Where the hot chamber of a drawer oven meets the painted front frame of its case, a gap of 7 mm remains. Close it, so that fumes stay in and little heat reaches the frame.

Measure from the middle of the mouth, which is 315 x 100 mm in both the frame and the chamber's 2 mm mouth plate. That plate reaches 172.8 mm to each side, 63 down and 82 up. Beyond it lie the front edges of the chamber's fibre insulation, down to 73 and up to 107.8, which should be screened too. The frame itself ends 93 up; below, its flat back ends 61 down, where it bends forward.

Steel shields, 182.8 mm either side, stop on the frame and so fix the gap; nothing may get between them and it. Only two M4 screws draw the chamber forward, so the seal has to be soft. The drawer passes through the mouth and mustn't rub on it. The chamber side reaches 280 °C, with flux fumes. Annual quantity: 2,000.

Soft, heatproof and 7 mm thick when fitted: that points to glass-fibre felt. I cut it in one piece with a rule die, which is cheap enough for 2,000 a year and leaves no joints for fumes to pass.

The felt is 8 mm thick when free, so the fixed gap squeezes it by 1 mm, an eighth. That gives steady contact without asking much of two M4 screws.

Its outline is 362 x 180.8 mm. At the sides it ends 1.8 mm inside the shields, so it can't creep under their edges and spoil the gap. It reaches 73 mm down and 107.8 up from the middle of the mouth, which covers the ends of the floor and roof insulation as well.

The opening is 319 x 104 mm, 2 mm back from the mouth all round, so the felt stays out of the drawer's way. Under the mouth plate this still leaves a sealing band of 13.3 mm at the sides, 9 below, down to the frame's bend, and at least 25 above.

CAD program (CadQuery, mm):

```python
"""Mouth gasket. Drawn free, on the back of the front frame; the mouth plate squeezes it by an eighth.

z is the height above the bench, with the middle of the mouth at 102; y runs back from the front face of the shut drawer.
"""

import cadquery as cq

CASE_T = 1
NOTCH = 20  # the recess between sill and nose, which takes the drawer front
MOUTH_W, MOUTH_H, MOUTH_Z = 315, 100, 102
LINER_T = 0.8
LINER_FLOOR, LINER_TOP = 49, 189  # the floor's outer face and the roof's inner face
GASKET_X = 181
GASKET_T = 8
FRAME_BACK = NOTCH + CASE_T
FIBRE = 20
PAN_Z, ROOF_Z = LINER_FLOOR - FIBRE, LINER_TOP + LINER_T
DECK_Z = ROOF_Z + FIBRE


def front_plane(y):
    """Sketches read as (x, z); a positive extrusion goes to the front."""
    return cq.Workplane("XZ", origin=(0, y, 0))


def mouth(y, depth, margin=0):
    return (
        front_plane(y)
        .center(0, MOUTH_Z)
        .rect(MOUTH_W + 2 * margin, MOUTH_H + 2 * margin)
        .extrude(depth)
        .edges("|Y")
        .fillet(2)
    )


gasket = (
    front_plane(FRAME_BACK + GASKET_T)
    .center(0, (PAN_Z + DECK_Z) / 2)
    .rect(2 * GASKET_X, DECK_Z - PAN_Z)
    .extrude(GASKET_T)
    .cut(mouth(FRAME_BACK + GASKET_T, GASKET_T, margin=2))
)

result = gasket
```
